- The rear half of a glossy white skirt on a humanoid service robot. It covers a steel mast and carries nothing but its own trim.
- Datum: the floor under the mast's axis; z is up.
- It meets a front half of the same outer shape at the vertical plane y = 0.
- Top: meets the chest at z = 800, an oval of 272 × 210.
- Bottom: a white panel below ends at z = 451 with a radius of about 210. Within 37° of each side a yellow cover lies over it and ends at the same height, with a radius of 213. Drips must fall outside both.
- Two yellow tips, 3 mm thick, are bonded to the outside of this half at its lower corners and carry on the line of the yellow cover.
- From bottom to top it narrows in one smooth hollow curve.
- Four M5 screws with 8.5 mm heads go in from behind, at x = ±51 and z = 540 and 636, into ribs inside the shell.
- Strips behind the seams keep spills out: the front half brings one for each side seam, and one is bonded inside the top of this half and rises behind the chest's edge.
- Wiped daily; spilled drinks. 120 a year.

A large, smooth cover at 120 a year doesn't pay for an injection mould, so it is vacuum-formed from white ABS and routed. Because both halves have the same outside, one forming tool serves both. The half shell is widest at its open side and comes straight off the tool.

The wall is 3 mm; the ribs hold the shape. The edge at the parting plane stops 0.5 mm short, and the front half does the same, which gives an even 1 mm seam. The top ends at 799.5 mm, for a like seam under the chest.

The lower edge sits at z = 453 with a radius of 211 mm, just outside the panel below, so spills drip off in front of it. Near the sides the yellow cover reaches 213 mm, 2 mm past this edge; there the bonded tips overhang it, at about 214 mm. Four 11 mm openings let the screw heads and a key through to the ribs, so no screw squeezes the plastic.

The model, in CadQuery:

```python
"""Skirt back. The robot faces -y. This half is built on that side too, and is turned half round about z to fit at the back."""

import math
import cadquery as cq

WALL = 3
SEAM = 0.5  # each half stops this far short of the parting plane
SKIRT_SEAM_Z = 452
SKIRT_SEAM = 2
BASE_TOP = SKIRT_SEAM_Z - SKIRT_SEAM / 2
SKIRT = ((425, 222, 222, 222, 2), (453, 211, 211, 211, 2), (520, 186, 186, 186, 2), (590, 169, 161, 161, 2), (646, 156, 139, 139, 2.1),
         (700, 147, 122, 122, 2.2), (750, 140, 111, 111, 2.3), (800, 136, 105, 105, 2.3), (830, 134, 102, 102, 2.3))
FRONT = 2
WAIST_Z = 800
SKIRT_SPAN = (BASE_TOP + SKIRT_SEAM, WAIST_Z - 0.5)
RIB_X = 51
RIB_BORE = 10
SKIRT_RIB_Z = (540, 636)


def front_room(z0, z1, back=SEAM, half=400):
    return cq.Workplane("XY").box(2 * half, 400 - back, z1 - z0, centered=False).translate((-half, -400, z0))


def even(rows, step):
    """Rows at even steps, on curves that pass through the given ones and never overshoot them."""
    runs = [math.hypot(b[0] - a[0], max(abs(b[1] - a[1]), abs(b[2] - a[2]))) for a, b in zip(rows, rows[1:])]
    rates = [[(v - u) / h for u, v in zip(a, b)] for a, b, h in zip(rows, rows[1:], runs)]
    slopes = [rates[0], *([2 * p * q / (p + q) if p * q > 0 else 0 for p, q in zip(a, b)] for a, b in zip(rates, rates[1:])), rates[-1]]
    marks = [sum(runs[:i]) for i in range(len(runs) + 1)]
    count, out = round(marks[-1] / step), []
    for i in range(count + 1):
        s = marks[-1] * i / count
        k = min(sum(mark <= s for mark in marks), len(runs)) - 1
        t, h = (s - marks[k]) / runs[k], runs[k]
        out.append([(1 + 2 * t) * (1 - t) ** 2 * a + t * (1 - t) ** 2 * h * p + t * t * (3 - 2 * t) * b + t * t * (t - 1) * h * q
                    for a, b, p, q in zip(rows[k], rows[k + 1], slopes[k], slopes[k + 1])])
    return out


def ring(z, half, deep, full, count=28):
    """Points round one section, from the middle of the back."""
    ways = [(-math.sin(2 * math.pi * k / count), math.cos(2 * math.pi * k / count)) for k in range(count)]
    return [cq.Vector(half * u / (size := (abs(u) ** full + abs(v) ** full) ** (1 / full)), deep * v / size, z) for u, v in ways]


def skin(rows, depth=FRONT, inset=0):
    """The body through these rows, as deep behind as in front, and smaller all over by inset."""
    grid = [ring(*r) for r in even([(r[0], r[1], r[depth], r[4]) for r in rows], 28)]
    wires = []
    for i, points in enumerate(grid):
        below, above, moved = grid[max(i - 1, 0)], grid[min(i + 1, len(grid) - 1)], []
        for k, point in enumerate(points):
            out = (points[(k + 1) % len(points)] - points[k - 1]).cross(above[k] - below[k]).normalized()
            if i in (0, len(grid) - 1):  # the two ends stay flat
                out = cq.Vector(out.x, out.y, 0) * (1 / (1 - out.z**2))
            moved.append(point - out * inset)
        edge = cq.Edge.makeSpline(moved, periodic=True, parameters=list(range(len(moved) + 1)))
        wires.append(cq.Wire.assembleEdges([edge]))
    return cq.Workplane(obj=cq.Solid.makeLoft(wires))


def screw_ways(x, heights):
    """Round ways for the screws, from the parting plane forward."""
    return (
        cq.Workplane("XZ")
        .workplane(offset=-5)
        .pushPoints([(side * x, z) for side in (-1, 1) for z in heights])
        .circle((RIB_BORE + 1) / 2)
        .extrude(400)
    )


openings = screw_ways(RIB_X, SKIRT_RIB_Z)

result = (
    skin(SKIRT)
    .intersect(front_room(*SKIRT_SPAN))
    .cut(skin(SKIRT, FRONT, WALL))
    .cut(openings)
)
```
